- Turns with a crank and meets a fixed stop at each end of its travel.
- Datum: shaft axis, seen from the crank's side; 0° is level outward, angles rise upward.
- Contact with the crank 94.5° below level and 56.5° above.
- Stop faces are flat, 51 mm from the axis: the normal from the axis to the lower one points to 67.5°, to the upper one to 10.5°. Outward from the foot of that normal, the lower face runs from 39 to 126 mm, the upper one from 21 to 96 mm.
- Between them and the arm: polyurethane pads, 70 x 22 x 12 mm, to be held by the arm.
- Crank: hub nose 55 mm across; eight M8 screws on a 37 mm radius, the first toward the crank pin, which reach 19 mm past the crank plate. A 6 mm dowel end on that radius, at 157.5° from the pin.
- Room along the shaft: 25 mm between crank plate and gearbox cheek.
- A stalled drive puts 13 kN on a pad.
- 120 a year.

The pads need 22 of the 25 mm along the shaft, which leaves no room for nuts behind the arm. The arm is therefore its own nut: 23 mm of S355, tapped M8 on the bolt circle, which uses all 19 mm of screw and leaves 2 mm to the cheek. It starts as a laser blank, is faced to thickness, and gets threads and dowel hole in the same set-up.

The arm points 238° from the crank and reaches 126 mm from the axis. Its flanks taper by 14° each and lie 47 mm from the axis, so pads standing 4 mm proud meet the stops flat.

Each pad is bonded into a seat 8 mm deep, whose ends take the shear that the bond would otherwise carry. Spread over the pad, 13 kN is about 8.5 N/mm². When the rubber has given way, the steel flank meets the stop. A window opens the arm's middle, with 10 mm of steel left under each seat.

The model, in FreeCAD:

```python
"""Limiter arm. Each flank has a seat for a buffer; the lower stop carries the load if the brake is released.
It fills the room of the hub's nuts, so the screws are tapped into it.
Here x points to the crank pin, not level outward, and z = 0 is the face toward the cheek."""

import FreeCAD as App
import Part
from FreeCAD import Vector
from math import cos, radians, sin

HUB_NOSE = 55
HUB_BOLT_R = 37
HUB_BOLTS = 8
NOSE_HOLE = HUB_NOSE + 0.5
DOWEL_ANGLE = 157.5
DOWEL_HOLE = 6.2
LIMITER_HUB, LIMITER_TAPER, LIMITER_ANGLE = 47, 14, 238
LIMITER_L, LIMITER_T = 126, 23
BUFFER_L = 70
BUFFER_T = 12
BUFFER_PROUD = 4
BUFFER_PLAY = 0.5
BUFFERS = ((-1, 76), (1, 59))  # flank, and middle along it: the lower stop's, and the upper one's

Z = Vector(0, 0, 1)


def polar(radius, angle):
    return radius * cos(radians(angle)), radius * sin(radians(angle))


def turned(point, angle):
    """A point, turned about the origin."""
    c, s = polar(1, angle)
    return point[0] * c - point[1] * s, point[0] * s + point[1] * c


def both(half):
    """Points on the +y side, and their mirror images in the order that closes an outline."""
    return [Vector(x, y, 0) for x, y in half] + [Vector(x, -y, 0) for x, y in reversed(half)]


def ring(radius, count, start=0):
    return [polar(radius, start + 360 * k / count) for k in range(count)]


def holes(points, d):
    """Cylinders for round holes through the arm."""
    return [Part.makeCylinder(d / 2, thickness, Vector(x, y, 0)) for x, y in points]


def on_flank(side, along, off=0):
    """In the limiter's frame: along one of its flanks from the hub, and off it."""
    return turned((along, side * (LIMITER_HUB + off)), -side * LIMITER_TAPER)


def buffer_seat(side, along):
    """In the crank's frame: the middle of a buffer's seat, with x along the flank and y square to it."""
    x, y = on_flank(side, along, BUFFER_PROUD - BUFFER_T)
    limiter = App.Placement(Vector(0, 0, 0), App.Rotation(Z, LIMITER_ANGLE))
    return limiter * App.Placement(Vector(x, y, 0), App.Rotation(Z, 90 - side * (90 + LIMITER_TAPER)))


HUB_POINTS = ring(HUB_BOLT_R, HUB_BOLTS)
DOWEL_AT = polar(HUB_BOLT_R, DOWEL_ANGLE)
thickness = LIMITER_T
drilled = True

chord, bar = 18, 26
reach = (LIMITER_L - on_flank(1, 0)[0]) / cos(radians(LIMITER_TAPER))

# The hub and the flanks tangent to it, in the limiter's frame
points = both([on_flank(1, 0), on_flank(1, reach)])
hub = Part.Arc(points[-1], Vector(-LIMITER_HUB, 0, 0), points[0]).toShape()
outline = Part.Wire(Part.makePolygon(points).Edges + [hub])
arm = Part.Face(outline).extrude(Z * thickness)
tip = [e for e in arm.Edges
       if abs(e.CenterOfMass.z - thickness / 2) < 1e-3 and e.CenterOfMass.x > LIMITER_L - 1e-3]
arm = arm.makeFillet(3, tip)

# The window between the chords
points = both([on_flank(1, LIMITER_HUB, -chord), on_flank(1, reach - bar, -chord)])
window = Part.Face(Part.makePolygon(points + points[:1])).extrude(Z * thickness)
window = window.makeFillet(5, [e for e in window.Edges if abs(e.CenterOfMass.z - thickness / 2) < 1e-3])
arm = arm.cut(window).rotated(Vector(0, 0, 0), Z, LIMITER_ANGLE)

seat_l = BUFFER_L + BUFFER_PLAY
seat = Part.makeBox(seat_l, BUFFER_T, thickness, Vector(-seat_l / 2, 0, 0))
cuts = [seat.transformed(buffer_seat(*buffer).toMatrix()) for buffer in BUFFERS]
cuts += holes([(0, 0)], NOSE_HOLE)
if drilled:
    cuts += holes(HUB_POINTS, 8)
    cuts += holes([DOWEL_AT], DOWEL_HOLE)

result = arm.cut(cuts)
Part.show(result)
```
